Eight 25.4 mm balls run on a 110 mm pitch circle and must be kept evenly spaced. This piece does that together with an identical one facing it across the ball plane. Both go on from the sides once the balls are in, and then have to stay joined for the life of the bearing.

The space is a ring between a turning shoulder of 94 mm diameter and a fixed one of 126 mm, and it ends at the seals, 16 mm from the ball plane. The pair circles in grease at about 190 rpm, from -15 to 80 °C, and carries only the push of the balls, not the shaft load. Yearly need: 20,000.

Spacing balls takes little force, so 1.5 mm mild steel strip is enough, and at 20,000 a year press tools pay. A ring is blanked, pressed into eight cups and then pierced, so that forming can't pull the holes out of place.

Each cup has a 13 mm inside radius, 0.3 mm more than the ball. Its back stands 14.5 mm from the ball plane and clears the seal by 1.5 mm. The band is 13 mm wide, which leaves 1.5 mm to each shoulder.

The cups run into the flats through bends of 5 mm radius, soft enough for the strip to draw. That leaves a flat about 5.3 mm long between neighbouring cups. A 3.2 mm hole in each flat takes a 3 mm rivet, whose 5.2 mm head just fits there.

CAD program (CadQuery, mm):

```python
"""Cage half."""

import math

import cadquery as cq

BALLS, BALL_D, PITCH_R = 8, 25.4, 55
CAGE_T = 1.5
CUP_R = 13
RIVET_HOLE = 3.2
CAGE_W, CAGE_BEND = 13, 5  # a wide band and soft bends let the cups draw
BALL_STEP = 360 / BALLS


def waves(lift):
    """A disc with a dome over each ball; its face lies at lift above the cage's middle."""
    dome, bend = CUP_R + lift, CAGE_BEND + CAGE_T - lift
    # centre of the bend, which touches both the dome and the disc's face
    bend_z = lift + bend
    bend_x = math.sqrt((dome + bend) ** 2 - bend_z**2)
    share = dome / (dome + bend)
    cup = (
        cq.Workplane("XZ")
        .moveTo(0, -1)
        .lineTo(dome + bend + 1, -1)
        .lineTo(dome + bend + 1, lift)
        .lineTo(bend_x, lift)
        .tangentArcPoint((bend_x * share, bend_z * share), relative=False)
        .tangentArcPoint((0, dome), relative=False)
        .close()
        .revolve(360, (0, 0, 0), (0, 1, 0))
        .val()
    )
    cups = (
        cq.Workplane("XY")
        .polarArray(PITCH_R, 0, 360, BALLS)
        .eachpoint(lambda loc: cup.moved(loc))
    )
    disc = (
        cq.Workplane("XY", origin=(0, 0, lift))
        .circle(PITCH_R + BALL_D)
        .extrude(-(5 + lift))
    )
    return disc.union(cups)


rivet_holes = (
    cq.Workplane("XY")
    .polarArray(PITCH_R, BALL_STEP / 2, 360, BALLS)
    .circle(RIVET_HOLE / 2)
    .extrude(BALL_D)
)

cage = (
    cq.Workplane("XY")
    .circle(PITCH_R + CAGE_W / 2)
    .circle(PITCH_R - CAGE_W / 2)
    .extrude(BALL_D)
    .cut(rivet_holes)
    .intersect(waves(CAGE_T))
    .cut(waves(0))
)

result = cage
```
